Holds one main rotor blade of a helicopter and lets it change pitch on a fixed spindle.

All distances run outward from the flap pin, along the blade's axis.

- 33 mm: a collar with an M36 × 1 male thread enters, up to 43 mm. It must be locked.
- 43 to 58 mm: thrust bearing and spacer, up to 35 mm across.
- 58 to 71 mm: needle bearing, 28 mm outside. The part slides over it.
- To 85.8 mm: the spindle's nut, within 24.5 mm.
- From 90 mm: blade root, 14 mm thick, and 24 mm thick from 93.5 mm on, with an upright M6 bolt at 100 mm and M10 at 129 mm.
- On the leading side, 22 mm from the axis: a control arm with two M4 screws at 56 mm, 15 mm above and below.

Loads: 15 kN pull at the collar, 13 kN at the blade bolts; up to 207 N m in the blade's plane, 70 of it alternating.

Outdoors, 60 a year.

One end has to be a round housing and the other a fork. A single 7075 block does both without a joint in the 15 kN path. It is milled, and the thread is cut on the lathe so that it runs true with the bores.

The bores step down from 36 to 35.03, 28.03 and 25 mm. The 36 mm is the bottom of the thread: its core is bored to 35.03 mm too, which M36 × 1 allows, because at the smallest core of 34.92 mm the 35 mm thrust bearing would not pass. Everything therefore enters from the inner end, and the grip slides off outward for greasing. A wall of 1.5 mm closes the bearing space from the fork.

The wall round the thread is thinnest: 41.8 mm outside and 36 mm inside leave 354 mm², so 15 kN makes 42 MPa. The 207 N m is held between two needle bearings, centred at 32 mm in the collar and at 64.5 mm; 76 N m of it is left at the thread's end, 44 mm out, and adds 24 MPa, which makes 66. An M3 set screw through this wall, 39 mm out, locks the collar.

The fork's arms are 9 mm thick. Beside the M10 hole they keep 426 mm², or 31 MPa. The M6 hole sees more: 13 kN on 658 mm² makes 20 MPa, and 207 N m on a section modulus of 5,460 mm³ another 38, together 58. The bolts are 29 mm apart and turn 207 N m into 7.1 kN each. From just before the inner bolt the fork tapers toward its end. A flat side, 22 mm out, seats the control arm.

The model, in CadQuery:

```python
"""Blade grip."""

import cadquery as cq

LEAD_IN = 0.5
GRIP_THREAD = (36, 1)
GRIP_BEARINGS = (22, 58)
THRUST_AT = 43
SPINDLE_END = 85.8
GRIP_FROM, GRIP_BARREL, GRIP_WIDE, GRIP_HIGH, FORK_FROM, FORK_GAP = 33, 46, 44, 42, 88, 24  # wide, high and gap are sizes across the blade; the others run along it from the flap pin
LAG_BOLT = 100
BLADE_BOLT = 129
ARM_SCREWS = (56, 15)
COARSE = {3: 0.5, 4: 0.7, 5: 0.8, 6: 1, 8: 1.25, 10: 1.5, 12: 1.75}


def tapped(body, plane, places, size, depth):
    """Blind tapped holes, drilled two pitches deeper than the thread."""
    drill = round(size - COARSE[size] + 0.001, 1)
    for diameter, deep in ((size, depth), (drill, depth + 2 * COARSE[size])):
        body = body.cut(cq.Workplane(plane).pushPoints(places).circle(diameter / 2).extrude(-deep))
    return body


end = BLADE_BOLT + 19
grip = (
    cq.Workplane("XY")
    .polyline([(GRIP_BARREL, -GRIP_WIDE / 2), (FORK_FROM + 8, -GRIP_WIDE / 2), (end, -14), (end, 14), (FORK_FROM + 8, GRIP_WIDE / 2), (GRIP_BARREL, GRIP_WIDE / 2)])
    .close()
    .extrude(GRIP_HIGH / 2, both=True)
)
grip = grip.edges("|Z").edges(">>X[1]").fillet(20)
grip = grip.edges("|Z").edges(">X").fillet(12)
grip = grip.union(
    cq.Workplane("YZ", origin=(GRIP_FROM, 0, 0)).circle((GRIP_HIGH - 0.2) / 2).extrude(GRIP_BARREL - GRIP_FROM)
)

gap = FORK_GAP / 2 + 0.02
fork = (
    cq.Workplane("XY", origin=(FORK_FROM, 0, 0))
    .box(end + 5 - FORK_FROM, 60, 2 * gap, centered=(False, True, True))
    .edges("|Y and <X")
    .fillet(5.5)
)
grip = grip.cut(fork)

bearing_end = GRIP_BEARINGS[1] + 0.5
bore = (
    cq.Workplane("XY")
    .polyline([
        (GRIP_FROM, 0),
        (GRIP_FROM, GRIP_THREAD[0] / 2),
        (THRUST_AT + 1, GRIP_THREAD[0] / 2),
        (THRUST_AT + 1, 35.03 / 2),
        (bearing_end, 35.03 / 2),
        (bearing_end, 28.03 / 2 + LEAD_IN),
        (bearing_end + LEAD_IN, 28.03 / 2),
        (GRIP_BEARINGS[1] + 13.3, 28.03 / 2),
        (GRIP_BEARINGS[1] + 13.3, 25 / 2),
        (SPINDLE_END + 0.7, 25 / 2),
        (SPINDLE_END + 0.7, 0),
    ])
    .close()
    .revolve(360, (0, 0, 0), (1, 0, 0))
)
grip = grip.cut(bore)

# a set screw locks the collar's thread
collar_lock = cq.Workplane("XZ", origin=(GRIP_FROM + 6, GRIP_THREAD[0] / 2 + 4, 0)).circle(3 / 2).extrude(6)
grip = grip.cut(collar_lock)

for x, diameter in ((LAG_BOLT, 6.1), (BLADE_BOLT, 10.1)):
    grip = grip.cut(cq.Workplane("XY").center(x, 0).circle(diameter / 2).extrude(GRIP_HIGH / 2, both=True))

arm_side = cq.Plane(origin=(0, -GRIP_WIDE / 2, 0), xDir=(1, 0, 0), normal=(0, -1, 0))
grip = tapped(grip, arm_side, [(ARM_SCREWS[0], side * ARM_SCREWS[1]) for side in (-1, 1)], 4, 7)

result = grip
```
